A walking toy needs 100,000 of these shafts a year to join its slipping clutch to two plastic cranks. From the shaft's middle, the clutch and its spring fill the length between -8.1 and +8.1 mm and push outwards with up to 18 N, a crank is pressed on at each end from 9 to 16 mm, and the crank hubs turn in housing walls centred 10.5 mm out. The clutch passes 0.14 N m, and a child who forces a leg can put 178 N on one crank, 19.3 mm from the middle.

Clutch and cranks must both be driven without keys or pins, so the shaft is hexagon bar, 4 mm across flats and 32 mm long. Drawn bar already has the section. Each piece is sawn off, then faced, chamfered and grooved in a collet; free-cutting steel suits that, and nickel keeps rust off.

Two grooves, 3.2 mm in diameter and 0.7 wide, take E-clips whose inner faces stand at 8.1 mm. They hold the spring's force within the shaft, and their outer faces at 8.7 leave the cranks clear. The end chamfers lead the cranks on.

Torque is easy: 0.14 N m gives 22 MPa at a groove. Bending is not. The forced leg gives about 178 x 8.8 = 1,570 N mm at the bearing and some 1,420 at the groove, or 440 MPa, about the yield of such bar. That case has no margin and needs a test.

The model, in build123d:

```python
"""Crankshaft. Two E-clips shut the spring's force inside the shaft."""

from math import cos, sin
from build123d import *

Z = Vector(0, 0, 1)
LEFT, RIGHT = 1, -1
SHAFT_AF = 4
SHAFT_L = 32
CLIP, CLIP_GROOVE_D, CLIP_GROOVE_W, SHAFT_CHAMFER = (8.1, 8.7), 3.2, 0.7, 0.2  # for E-clips DIN 6799


def turned(at, way, *profile):
    """A round feature about the line through at; the profile is (diameter, distance along way)."""
    plane, corners = Plane(at, z_dir=way), [(0, profile[0][1]), *profile, (0, profile[-1][1])]
    outline = Wire.make_polygon([plane.from_local_coords((d / 2 * cos(1), d / 2 * sin(1), h)) for d, h in corners])
    return Solid.revolve(Face(outline), 360, Axis(at, way))


end, tip = SHAFT_L / 2, SHAFT_AF - 2 * SHAFT_CHAMFER
with BuildPart() as shaft:
    with BuildSketch():
        RegularPolygon(SHAFT_AF / 2, 6, major_radius=False)
    extrude(amount=end, both=True)
    add(turned((0, 0, 0), Z, (tip, -end), (tip + 4, 2 - end), (tip + 4, end - 2), (tip, end)), mode=Mode.INTERSECT)
    with BuildSketch(*[Plane.XY.offset(side * (CLIP[1] - CLIP_GROOVE_W / 2)) for side in (LEFT, RIGHT)]):
        Circle(SHAFT_AF)
        Circle(CLIP_GROOVE_D / 2, mode=Mode.SUBTRACT)
    extrude(amount=CLIP_GROOVE_W / 2, both=True, mode=Mode.SUBTRACT)

result = shaft.part
```
